Between a gripper's housing and its cylinder cover, a seal must hold 6 bar in two air risers and in the spring chamber, in greasy air and coolant up to 90 °C. Measured from the cylinder's axis, the cover's face is 32.8 × 36 mm with a 30 × 26 mm bore (10 mm corners, flared by 0.4 mm), four M3 screws pass at ±10.7, ±14.7 mm, the 1.6 mm risers stand at ±14.7, −10.7 mm (in the housing, the one at +14.7 mm is 2.5 mm wide), and 4.1 mm switch slots cut the edge at ±2.5, ±16.1 mm. When the cover is tight, 0.4 mm remains between the faces, and the piston stops 0.85 mm above the upper one; 400 a year.

The land is narrow and broken by screws, risers and slots, so a ring in a groove finds no room. A flat gasket can seal all the openings at once. Nitrile suits grease and coolant at this temperature, and cutting it from 0.5 mm sheet needs no mould.

Closed to 0.4 mm, the sheet is squeezed by 20 percent. The metal faces of cover and housing set that gap, not the screw torque.

Beside the switch slots the rubber would be only 1.05 mm wide if it ended at the bore. I let it reach 0.5 mm into the bore, which makes the strip 1.55 mm wide and easier to handle. The lip adds nothing to the seal: the cover's flared bore leaves only 0.65 mm clamped beside the slots, and between the housing's 2.5 mm riser and the gasket's edge it is 0.45 mm. Outside that riser the housing's side wall, 0.1 mm away, backs the rubber, but beside the slots only friction holds it. There 6 bar pushes the strip outward with 0.24 N per millimetre of length (0.6 MPa × 0.4 mm). Nitrile of 70 Shore, squeezed by 20 percent, presses on each face with about 1 MPa, so the strip needs a friction coefficient of about 0.18 (0.24 / (2 × 0.65)), and grease can give less. Whether it holds is therefore open: the first gaskets must be tried greased, at 90 °C, with 6 bar in the spring chamber. If the strip creeps into a slot, the gasket must be bonded to the housing's face. The piston stops above this lip. The outline is notched round the slots, so switches can pass.

The part in CadQuery (millimetres):

```python
"""Gasket."""

import cadquery as cq


def four(x, y):
    return [(x, y), (-x, y), (-x, -y), (x, -y)]


BODY_W = 36
STEP_L, TONGUE_PLAY = 33, 0.2
GASKET_T = 0.5
GASKET_LIP = 0.5
BORE_L = 30
BORE_W = 26
BORE_R = 10
COVER_SCREWS = four(10.7, 14.7)
COVER_SCREW_HOLE_D = 3.4
RISERS = [(-14.7, -10.7), (14.7, -10.7)]
RISER_FOOT_D = 1.6
SLOT_X = 2.5
SLOT_D = 4.1
SLOT_SINK = 1.9


def mirrored(half):
    """Closes an outline that is symmetric about its second axis."""
    return half + [(-u, v) for u, v in reversed(half)]


def bore_outline(inset=0):
    """Length, width and corner radius of the cylinder, or of what lies that far inside it."""
    return BORE_L - 2 * inset, BORE_W - 2 * inset, BORE_R - inset


def gasket_outline():
    """The tongue's outline, notched for the sensor slots."""
    x, y = (STEP_L - TONGUE_PLAY) / 2, BODY_W / 2
    u, v = SLOT_X + SLOT_D / 2, y - SLOT_SINK - SLOT_D / 2
    return mirrored([(u, -v), (u, -y), (x, -y), (x, y), (u, y), (u, v)])


length, width, radius = bore_outline(GASKET_LIP)
opening = cq.Workplane("XY").rect(length, width).extrude(GASKET_T).edges("|Z").fillet(radius)

gasket = (
    cq.Workplane("XY")
    .polyline(gasket_outline()).close()
    .extrude(GASKET_T)
    .cut(opening)
    .faces(">Z").workplane(origin=(0, 0, 0))
    .pushPoints(COVER_SCREWS).hole(COVER_SCREW_HOLE_D)
    .pushPoints(RISERS).hole(RISER_FOOT_D)
)

result = gasket
```
